- Needed: 400 a year, one per robot.
- A downward camera reads codes on the hall floor through a window in the robot's chassis. The part shuts that window off from the electronics around it, and keeps stray light out of the picture.
- Datum: chassis floor's top face, window centre.
- Window: 84 mm square, corners of 12 mm.
- Flat floor round it: 108 mm square.
- Camera: 56 mm square, sealed, its underside 75 mm up. A ring light of 52 mm diameter projects 7 mm below it.
- The camera must stay removable upward.
- Dust and mop water come up through the window; the camera is wiped from below.

A soft part can seal against the camera without another fastener, so this is black EPDM pressed in a mould.

It is a tapering square funnel, 75 mm high, with walls that thicken from 2 mm at the foot to 2.3 mm under the roof. Inside it starts at the window's 84 mm and narrows to 56 mm under the camera, so nothing stands in front of the window. The walls lean in by about 11°, which also lets the rubber strip from the core.

The 2 mm roof has a 51.4 mm hole. The 52 mm ring light stretches it by 0.6 mm and is gripped, yet the camera pulls out upward. A 100 mm square foot gives 8 mm of bonding width round the window and stays on the flat floor. There is no pane to collect dirt, so the sealed camera itself faces the dust.

CAD program (build123d, mm):

```python
"""Camera shroud. Shuts the floor's window off from the base and grips the ring light. The sealed camera looks down through open air and is wiped from below."""

from build123d import *

FLOOR_Z = 25
FLOOR_T = 8
CAMERA_WINDOW, SHROUD_FOOT, RING_LIGHT_R = 84, 100, 26
SQUEEZE = 0.3  # of a soft seal against its seat
CUP_T = 2
CAMERA = (56, 56, 40)
CAMERA_Z = 148
SHROUD_H = CAMERA_Z - CAMERA[2] - FLOOR_Z - FLOOR_T


def shroud_body(inset=0.0):
    with BuildPart() as body:
        for z, width in ((0, CAMERA_WINDOW + 2 * CUP_T), (SHROUD_H - inset, CAMERA[0] + 2 * CUP_T)):
            with BuildSketch(Plane.XY.offset(z)):
                RectangleRounded(width - 2 * inset, width - 2 * inset, 14 - inset)
        loft()
        if not inset:
            with BuildSketch():
                RectangleRounded(SHROUD_FOOT, SHROUD_FOOT, 18)
            extrude(amount=CUP_T, taper=1)
    return body.part


with BuildPart() as shroud:
    add(shroud_body())
    add(shroud_body(CUP_T), mode=Mode.SUBTRACT)
    Cylinder(RING_LIGHT_R - SQUEEZE, 3 * SHROUD_H, mode=Mode.SUBTRACT)

result = shroud.part
```
